This is the fixed foot of a bench-top hand controller. Heights are from the plate that it stands on, which has four M5 threads on 121 × 90 mm.

- A vertical spindle turns in two 25 × 37 × 7 mm bearings, undersides at 13 and 30.5. A 10.5 mm long spacer stands between their outer rings.
- A fixed gear, 56.7 mm across, sits at 39, held by four M3 on a 43.6 mm circle. A rim under it, 36.97 mm across, reaches down to 37.5; it centres the gear in the bearings' bore and holds the upper outer ring down. Small gears run round it, out to radius 39.
- A 104 mm disc turns above, underside at 50. Its stop, 10 mm across at radius 45, reaches down to 44.5 and swings 90° either way from the left.
- Front: a switch panel, 76 × 37.5 × 5, lower edge at 2.
- Right: a 25-pin D-sub centred at 24, posts 47.04 apart, with an 82 × 30 mm board behind it.

The arm tilts the spindle with up to 14 N m. Dry cabin, 30 a year.

The bearings stand 17.5 mm apart, so 14 N m loads each with 14 / 0.0175 = 800 N. That is little for aluminium; what matters is that both seats are in line. I mill the base from a 6061 block and bore both seats from above as one 36.99 mm bore. It ends on a lip of 34 mm, which touches only the outer ring.

From below the block is hollowed to 3 mm side walls, which makes room for board and leads round a 45 mm boss. On top, a gear room of radius 41 clears the small gears by 2 mm. An 11 mm wide groove at radius 45 takes the stop, and its two ends limit the swing. The top face is at 49, 1 mm under the disc.

The panel sits flush in a 5 mm deep seat. Round the D-sub the wall is thinned to 1.5 mm, so that the plug reaches in. The 136 mm wide flange has 5.5 mm holes for the plate's screws and is hollowed underneath to save mass.

The model, in FreeCAD:

```python
"""Base."""

import math
import FreeCAD as App
import Part
from FreeCAD import Vector

AZIMUTH_TRAVEL = 180
PITCH_OF = {1.6: 0.35, 2: 0.4, 2.5: 0.45, 3: 0.5, 4: 0.7, 5: 0.8}
CLEAR = {2: 2.4, 2.5: 2.9, 3: 3.4, 4: 4.5, 5: 5.5}  # ISO 273 medium
BEARINGS = {6805: (25, 37, 7), 6801: (12, 21, 5), 6800: (10, 19, 5), 624: (4, 13, 5), 684: (4, 9, 4)}
WRIST_PIN = 4
STOP_PIN = 6
BUMPER_D = {WRIST_PIN: 7, STOP_PIN: 10}
DRILL_POINT = 0.3  # height of a 118 degree point, times the diameter
BEARING_PRESS = 0.01
FLANGE_W, FLANGE_T, BASE_W, BASE_D, BASE_H = 136, 12, 106, 108, 49
FLANGE_HOLES = [(x, y) for x in (-60.5, 60.5) for y in (-45, 45)]
BASE_WALL, BASE_FRONT_WALL, BASE_ROOM, BASE_BOSS_R = 3, 13.5, 34.5, 26
GEAR_ROOM_R, GEAR_ROOM_Z, AZIMUTH_STOP_R, AZIMUTH_STOP_Z = 41, 37, 45, 44
SPINDLE_BEARINGS = (13, 30.5)
AZIMUTH_WHEEL = (39, 45)
AZIMUTH_WHEEL_SCREW_R = 21.8
PANEL_W, PANEL_Z, PANEL_T, PANEL_WINDOW = 76, (2, 39.5), 5, (-25, 25, 7, 30)
PANEL_SCREWS = [(x, z) for x in (-33, 33) for z in (6.5, 35)]
DSUB_Y = 2
DSUB_Z = 24
DSUB_POSTS = 47.04
TABLE_R = 52
RIB = 3
X = Vector(1, 0, 0)
Y = Vector(0, 1, 0)
Z = Vector(0, 0, 1)


def polar(radius, angle, centre=(0, 0)):
    return centre[0] + radius * math.cos(math.radians(angle)), centre[1] + radius * math.sin(math.radians(angle))


def angle_of(u, v):
    return math.degrees(math.atan2(v, u))


def circle_of(radius, count, first=0, centre=(0, 0)):
    return [polar(radius, first + 360 * k / count, centre) for k in range(count)]


def on(axis, at, points):
    """The points of a plane square to an axis, in space."""
    return [Vector(*{"x": (at, u, v), "y": (u, at, v), "z": (u, v, at)}[axis]) for u, v in points]


def outline(arcs, axis="z", at=0):
    """A face bounded by arcs (centre, radius, first angle, last angle) and the lines between them. Radius 0 is a sharp corner."""
    edges = []
    centre, radius, _, last = arcs[-1]
    end = on(axis, at, [polar(radius, last, centre)])[0]
    for centre, radius, first, last in arcs:
        before = end
        start, middle, end = on(axis, at, [polar(radius, a, centre) for a in (first, (first + last) / 2, last)])
        if before.distanceToPoint(start) > 1e-6:
            edges.append(Part.LineSegment(before, start).toShape())
        if radius:
            edges.append(Part.Arc(start, middle, end).toShape())
    return Part.Face(Part.Wire(edges))


def span(axis, at, u0, u1, v0, v1, radius, into):
    """A block with rounded corners, from its plane along a vector."""
    u0, u1 = min(u0, u1), max(u0, u1)
    return outline([
        ((u1 - radius, v0 + radius), radius, -90, 0),
        ((u1 - radius, v1 - radius), radius, 0, 90),
        ((u0 + radius, v1 - radius), radius, 90, 180),
        ((u0 + radius, v0 + radius), radius, 180, 270),
    ], axis, at).extrude(into)


def arc_slot(radius, middle, travel, width, z, height):
    a, b = middle - travel / 2, middle + travel / 2
    return outline([
        ((0, 0), radius + width / 2, a, b),
        (polar(radius, b), width / 2, b, b + 180),
        ((0, 0), radius - width / 2, b, a),
        (polar(radius, a), width / 2, a + 180, a + 360),
    ], "z", z).extrude(Z * height)


def bored(points, into, d, depth, lead_in=0):
    tools = [Part.makeCylinder(d / 2, depth, p, into) for p in points]
    if lead_in:
        tools += [Part.makeCone(d / 2 + lead_in, d / 2, lead_in, p, into) for p in points]
    return tools


def drilled(points, into, d, depth):
    return bored(points, into, d, depth) + [Part.makeCone(d / 2, 0, DRILL_POINT * d, p + into * depth, into) for p in points]


def tapped(points, into, size, depth):
    return drilled(points, into, size - PITCH_OF[size], depth + 2 * PITCH_OF[size]) + bored(points, into, size, depth)


def bearing_seat(points, into, number, depth=None, through=0):
    """A seat with a lead-in. Its floor touches the outer ring only."""
    width = BEARINGS[number][2]
    return bored(points, into, seat_of(number), depth or width, 0.3) + bored(points, into, lip_of(number), through or width + 0.4)


def seat_of(number):
    return round(BEARINGS[number][1] - BEARING_PRESS, 2)  # N7


def lip_of(number):
    return {6805: 34, 6801: 18, 6800: 16, 624: 10.5, 684: 7}[number]


def stop_way(radius, middle, travel, z, height):
    """The way of a large stop pin. Its ends are the stops, a little past the joint's travel."""
    return arc_slot(radius, middle, travel + 1 - math.degrees(1 / radius), BUMPER_D[STOP_PIN] + 1, z, height)


inside, front = BASE_W / 2 - BASE_WALL, -BASE_D / 2
base = span("z", 0, -BASE_W / 2, BASE_W / 2, -BASE_D / 2, BASE_D / 2, 10, Z * BASE_H)
base = base.makeChamfer(0.8, [e for e in base.Edges if e.BoundBox.ZMin > BASE_H - 0.01])
flange = span("z", 0, -FLANGE_W / 2, FLANGE_W / 2, -BASE_D / 2, BASE_D / 2, 5, Z * FLANGE_T)
base = base.fuse(flange).removeSplitter()
base = base.cut(bored(on("z", 0, FLANGE_HOLES), Z, CLEAR[5], FLANGE_T))

# room for the board and the leads, round the spindle's boss
mill, corner = 4.1, 7  # radii of the cutter's corners and of the room's
cx, cy = inside - corner, BASE_D / 2 - BASE_WALL - corner
kx, ky = PANEL_W / 2 + 2, front + BASE_FRONT_WALL
# the cutter's place between the front wall's block and the room's corner
mx = kx + mill
my = -cy - math.sqrt((corner - mill) ** 2 - (mx - cx) ** 2)
turn = angle_of(mx - cx, my + cy)
room = outline([
    ((kx, ky), 0, 0, 0),
    ((mx, my), mill, 180, 360 + turn),
    ((cx, -cy), corner, turn, 0),
    ((cx, cy), corner, 0, 90),
    ((-cx, cy), corner, 90, 180),
    ((-cx, -cy), corner, 180, 180 - turn),
    ((-mx, my), mill, 180 - turn, 360),
    ((-kx, ky), 0, 0, 0),
])
base = base.cut(room.extrude(Z * BASE_ROOM))

# its corners reach higher
table = TABLE_R + 1
reach = table + mill
side = (inside - mill, math.sqrt(reach ** 2 - (inside - mill) ** 2))
back_y = BASE_D / 2 - BASE_WALL - mill
back = (math.sqrt(reach ** 2 - back_y ** 2), back_y)
side_angle, back_angle = angle_of(*side), angle_of(*back)
back_corner = outline([
    (side, mill, 180 + side_angle, 360),
    ((cx, cy), corner, 0, 90),
    (back, mill, 90, 180 + back_angle),
    ((0, 0), table, back_angle, side_angle),
])
k = math.hypot(kx, ky)
block_angle = angle_of(kx, ky) + math.degrees(math.acos((reach ** 2 + k ** 2 - mill ** 2) / (2 * reach * k)))
block = polar(reach, block_angle)
front_corner = outline([
    ((mx, my), mill, 180, 360 + turn),
    ((cx, -cy), corner, turn, 0),
    ((side[0], -side[1]), mill, 0, 180 - side_angle),
    ((0, 0), table, -side_angle, block_angle),
    (block, mill, 180 + block_angle, 360 + angle_of(kx - block[0], ky - block[1])),
])
for face in (back_corner, front_corner):
    pocket = face.extrude(Z * (BASE_H - BASE_WALL))
    base = base.cut([pocket, pocket.mirror(Vector(0, 0, 0), X)])

for radius, start in ((BASE_BOSS_R - 3.5, SPINDLE_BEARINGS[0] - 1.5), (BASE_BOSS_R, SPINDLE_BEARINGS[1] - 1.5)):
    base = base.fuse(bored([Vector(0, 0, start)], Z, 2 * radius, BASE_ROOM - start)).removeSplitter()
for s in (-1, 1):
    base = base.cut(span("z", 0, s * (BASE_W / 2 + 1), s * (FLANGE_W / 2 - RIB), -37, 37, 4.5, Z * (FLANGE_T - RIB)))

# gear room, and the way of the bumper, whose ends are the stops
base = base.cut(Part.makeCylinder(GEAR_ROOM_R, BASE_H, Vector(0, 0, GEAR_ROOM_Z)))
base = base.cut(arc_slot(GEAR_ROOM_R - 2, 0, 130, 17, GEAR_ROOM_Z, BASE_H))
base = base.cut(stop_way(AZIMUTH_STOP_R, 180, AZIMUTH_TRAVEL, AZIMUTH_STOP_Z, BASE_H))
base = base.fuse(bored([Vector(0, 0, GEAR_ROOM_Z)], Z, 2 * BASE_BOSS_R - 1, AZIMUTH_WHEEL[0] - GEAR_ROOM_Z)).removeSplitter()
base = base.cut(bearing_seat([Vector(0, 0, AZIMUTH_WHEEL[0])], -Z, 6805, AZIMUTH_WHEEL[0] - SPINDLE_BEARINGS[0], BASE_ROOM))
base = base.cut(tapped(on("z", AZIMUTH_WHEEL[0], circle_of(AZIMUTH_WHEEL_SCREW_R, 4, 45)), -Z, 3, 7))

# seat of the front panel
base = base.cut(span("y", front, -PANEL_W / 2 - 0.1, PANEL_W / 2 + 0.1, PANEL_Z[0] - 0.1, PANEL_Z[1] + 0.1, 3.1, Y * PANEL_T))
base = base.cut(span("y", front, *PANEL_WINDOW, 4, Y * BASE_FRONT_WALL))
base = base.cut(tapped(on("y", front + PANEL_T, PANEL_SCREWS), Y, 3, 5.6))

# rear-mounting cut-out for a D-sub of shell size B, sunk for its plug
base = base.cut(span("x", BASE_W / 2, DSUB_Y - 29, DSUB_Y + 29, DSUB_Z - 8.5, DSUB_Z + 8.5, 3, X * (1.5 - BASE_WALL)))
base = base.cut(span("x", BASE_W / 2, DSUB_Y - 20.5, DSUB_Y + 20.5, DSUB_Z - 5.5, DSUB_Z + 5.5, 3, X * -BASE_WALL))
posts = [(DSUB_Y + s * DSUB_POSTS / 2, DSUB_Z) for s in (-1, 1)]
base = base.cut(bored(on("x", BASE_W / 2, posts), -X, CLEAR[3], BASE_WALL))

result = base.removeSplitter()
Part.show(result)
```
